- Job: the part of a robot's shoulder stop that is spent in a crash. It saves the castings and is then renewed.
- Datum: the as-cast seat on the column, with an M12 thread 19 mm deep.
- A steel cap closes the outer end. Its shoulder lies 50 mm from the seat, and its spigot, 56.06 mm across and 3 mm long, is pressed in. A rubber pad sits on the cap.
- The blow comes end-on: 3.5 kJ from the moving arm and 0.8 kJ from the motor's rotor.
- The drive can lean on the stop with 45 kN; this must leave no mark.
- The castings should see no more than 150 kN.
- Room: 70 mm across.
- Surroundings: oil mist, 10 to 55 °C.
- Needed: 1,600 a year.

The energy has to go into folding metal at a steady force between 45 and 150 kN. A tube in mild steel does that, because S235 folds without cracking.

The cap's spigot sets the bore at 56 mm. With a 3.5 mm wall the outside is 63 mm, and the folding force is an estimated 105 kN, still to be tested. The arm then needs 3.5 kJ / 105 kN = 33 mm of travel. With the rotor it is 41 mm. A cap shoulder 50 mm from the seat would allow a wall of 46 mm above the floor. The cap's spigot would leave 43 mm of it free, and the folds lie solid after about 70% of that, 30 mm. That is 11 mm short, and the rest of the blow would go into the castings.

So the wall stands 62 mm above the floor, which gives 0.7 x 59 mm = 41 mm. That leaves nothing to spare: if the test shows a folding force below 105 kN, the wall must be longer still.

The cap's shoulder thus lies 66 mm from the seat, 16 mm further out than the brief has it. The seat can't move back instead, because the threads of the column's two stops would meet. The link arm's designer is therefore asked to set the striking faces of both lugs back by 16 mm, and to add as much metal behind them.

The first fold needs more force than the rest. A groove 1.5 mm deep and 6 mm wide lowers that peak and fixes where folding starts. It leaves 364 mm², which at about 370 MPa gives way at 135 kN, below the castings' limit.

The tube is turned from bar in one piece with its 4 mm floor and M12 stud, so no weld lies in the path of the blow.

The model, in CadQuery:

```python
"""A2 crush tube."""

import cadquery as cq

LEAD = 0.5
BUFFER_D = 63
BUFFER_STUD = 16
CRUSH_WALL = 3.5
CRUSH_FLOOR = 4
A2_FOLD = 62  # free length of tube: the folds lie solid after 70% of it, less the cap's spigot

POST_RELIEF = (9.4, 3)
CRUSH_BORE = BUFFER_D - 2 * CRUSH_WALL
CRUSH_TRIGGER = (BUFFER_D - 3, CRUSH_FLOOR + 10, CRUSH_FLOOR + 16)  # the first fold starts in this groove: diameter, from, to


def ring(bore, outside, z0, z1):
    return cq.Workplane("XY", origin=(0, 0, z0)).circle(outside / 2).circle(bore / 2).extrude(z1 - z0)


fold = A2_FOLD

stud = cq.Workplane("XY").circle(12 / 2).extrude(-BUFFER_STUD).faces("<Z").edges().chamfer(LEAD)

tube = (
    cq.Workplane("XY")
    .circle(BUFFER_D / 2)
    .extrude(CRUSH_FLOOR + fold)
    .faces(">Z")
    .workplane()
    .hole(CRUSH_BORE, fold)
    .faces("<Z or >Z")
    .edges()
    .chamfer(LEAD)
    .union(stud)
    .cut(ring(CRUSH_TRIGGER[0], BUFFER_D + 2, *CRUSH_TRIGGER[1:]))
    .cut(ring(POST_RELIEF[0], 14, -POST_RELIEF[1], 0))
)

result = tube
```
